In the base joint of a handling arm, nine cables and an air hose rise through a hollow reducer, and this part keeps them apart from the gears and their grease. Measured up from the reducer's lower face, it is centred in a 48 mm bore, passes a spinning gear with a 46 mm hole, and at about 97 mm runs in a 45 mm lip seal that turns round it through 330° at up to 174°/s; the housing above ends at 104 mm. Below, the reducer offers four M4 threads on a 66 mm circle outside an O-ring groove 52 to 57.6 mm across, within an 84 mm opening, and the cables need 35 mm clear inside a plastic liner with a 2 mm wall; 300 a year.

A seal running on one spot for years needs a hard, smooth track, so the tube is C45, turned from hollow bar, with the track induction-hardened and ground.

The seal sets the outside at 45 mm, which leaves 0.5 mm all round inside the gear. A 39 mm bore takes the liner and leaves a 3 mm steel wall. The tube ends 103 mm above the reducer's face, 1 mm below the housing's top, with a chamfer that leads the seal on.

At the bottom, a flange 76 mm across and 4 mm thick covers the O-ring and carries the four screws outside it, yet passes the 84 mm opening. Above it, a 5 mm long pilot of 47.96 mm centres the tube in the reducer, so that the seal runs true.

CAD program (build123d, mm):

```python
"""Cable tube."""

import math
from dataclasses import dataclass
from build123d import *

LEAD, FIT = 0.5, 0.04  # lead-in chamfer; clearance of a pilot, off the shaft
RAMP, RAMP_ANGLE = 1.2, 30  # lead-in of a seat that an O-ring enters: its width, and its angle to the axis
PITCH = {3: 0.5, 4: 0.7, 5: 0.8, 6: 1, 8: 1.25, 10: 1.5, 12: 1.75, 16: 2}
CLEARANCE = {3: 3.4, 4: 4.5, 5: 5.5, 6: 6.6, 8: 9, 10: 11, 16: 18}
DRILL_POINT = 118
SIDES = {"+X": (1, 0, 0), "-X": (-1, 0, 0), "+Y": (0, 1, 0), "-Y": (0, -1, 0), "+Z": (0, 0, 1), "-Z": (0, 0, -1)}


def polar(radius, angle, centre=(0, 0)):
    return (centre[0] + radius * math.cos(math.radians(angle)), centre[1] + radius * math.sin(math.radians(angle)))


def ring(radius, count, first=0, centre=(0, 0)):
    return tuple(polar(radius, first + k * 360 / count, centre) for k in range(count))


def groups(radius, count, step, middles):
    """Groups of holes on one circle, count in each."""
    return tuple(polar(radius, m + (k - (count - 1) / 2) * step) for m in middles for k in range(count))


@dataclass(frozen=True)
class Holes:
    """Like holes, cut from one side of a piece. kind: drill, tap, ream, sink (counterbore), seat (bored to a fit) or recess.
    level: the coordinate of their mouths; at: their other two coordinates; over: metal above the mouth that goes too; ramp: an O-ring enters."""

    kind: str
    side: str
    level: float
    at: tuple
    d: float
    depth: float
    over: float = 0
    fine: float = 0
    ramp: bool = False
    spare: float = 1.5  # drilled beyond a reamer

    @property
    def pitch(self):
        return self.fine or PITCH[self.d]

    @property
    def pilot(self):
        """Diameter and depth of the drilled hole."""
        if self.kind == "tap":
            return round(self.d - self.pitch + 0.01, 1), self.depth + 2.5 * self.pitch
        return (self.d - (0.2 if self.d < 13 else 0.25), self.depth + self.spare) if self.kind == "ream" else (self.d, self.depth)

    def points(self, down=0):
        way, axis = Vector(SIDES[self.side]), "XYZ".index(self.side[1])
        return [Vector(*p[:axis], self.level, *p[axis:]) - way * down for p in self.at]

    def places(self, down=0):
        """A place in each hole, that far down, with Z pointing out of it."""
        return [Location(Plane(p, z_dir=SIDES[self.side])) for p in self.points(down)]

    def seats(self):
        return self.places(self.depth)

    def threads(self):
        return [{"male": False, "d": self.d, "pitch": self.pitch, "from": tuple(a), "to": tuple(b)} for a, b in zip(self.points(), self.points(self.depth))]


def turned(*profile):
    """A solid of revolution about Z through (radius, z)."""
    with BuildPart() as part:
        with BuildSketch(Plane.XZ):
            Polygon(*profile, align=None)
        revolve(axis=Axis.Z)
    return part.part


def cut(*sets):
    """Cuts sets of holes into the piece that is being built."""
    for h in sets:
        r, top = h.d / 2, h.over + 0.1
        wide, long = (RAMP, RAMP / math.tan(math.radians(RAMP_ANGLE))) if h.ramp else (LEAD, LEAD)
        wall = [(r + wide, top), (r + wide, 0), (r, -long)] if h.kind in ("seat", "ream") else [(r, top)]
        wall.append((r, -h.depth))
        if h.kind in ("drill", "tap", "ream"):
            core, deep = h.pilot[0] / 2, h.pilot[1]
            wall += [(core, -h.depth), (core, -deep)] * (h.kind != "drill") + [(0, -deep - core / math.tan(math.radians(DRILL_POINT / 2)))]
        else:
            wall.append((0, -h.depth))
        tool = turned((0, top), *wall)
        add([place * tool for place in h.places()], mode=Mode.SUBTRACT)


@dataclass(frozen=True)
class Reducer:
    """Two-stage cycloidal reducer with its own main bearings. Z runs from the output's face to the motor."""

    name: str
    ratio: float
    d: float
    spigot: float
    output: float
    flange: tuple
    end: float
    bearing: float
    bore: float
    cranks: float
    pinion: float
    case_screw: int
    case_bolts: tuple
    sunk: float
    output_screw: int
    output_bolts: tuple
    dowel: tuple
    face_ring: float  # bore of the O-ring in the output's face, inside all screws
    grams: tuple  # case, main bearing, carrier, disc, crankshaft, input gear
    port: tuple = ()  # a grease way through the output, where its middle can't serve
    # The output's threads lie outside the face's O-ring, so they are blind toward the grease and the crankshafts' seats
    floor: float = 3  # of the output's plate, behind its threads
    crank_seat: float = 5  # how far the crankshafts enter that plate

    @property
    def gears(self):
        return self.end + 4, self.end + 13

    @property
    def front(self):
        return 2 * self.bearing + 2

    @property
    def output_threads(self):
        return Holes("tap", "-Z", 0, self.output_bolts, self.output_screw, self.front - self.floor)


THIRDS = (0, 120, 240)
J1 = Reducer("hollow cycloidal reducer RV-50C, 32.54:1, 490 N m", 32.54, 222, 182, 160, (24, 46), 55, 10, 48, 54, 55, 8, ring(102, 12, 15), 9, 10, groups(60, 3, 22, THIRDS), (-60, 0), 52, (4500, 235, 4900, 950, 280, 600), ((14, 66),))
J1_FACE = 226
MOUNT_SEAT = 330
TUBE = 45
TUBE_BORE = 39
TUBE_FLANGE, TUBE_PILOT, TUBE_LONG = (76, 4), 5, MOUNT_SEAT - 1 - J1_FACE
TUBE_HOLES = Holes("drill", "-Z", -TUBE_FLANGE[1], ring(33, 4, 45), CLEARANCE[4], TUBE_FLANGE[1] + 1)


def cable_tube_form(stock=0):
    r, bore, flange, low = TUBE / 2 + stock, TUBE_BORE / 2, TUBE_FLANGE[0] / 2, -TUBE_FLANGE[1]
    pilot = (J1.bore - FIT) / 2
    with BuildPart() as part:
        with BuildSketch(Plane.XZ):
            Polygon((bore + 1, low), (flange, low), (flange, 0), (pilot, 0), (pilot, TUBE_PILOT - LEAD), (pilot - LEAD, TUBE_PILOT), (r, TUBE_PILOT),
                    (r, TUBE_LONG - 2), (TUBE / 2 - 1, TUBE_LONG), (bore + 1, TUBE_LONG), (bore, TUBE_LONG - 1), (bore, low + 1), align=None)
        revolve(axis=Axis.Z)
    return part.part


with BuildPart() as part:
    add(cable_tube_form())
    cut(TUBE_HOLES)

result = part.part
```
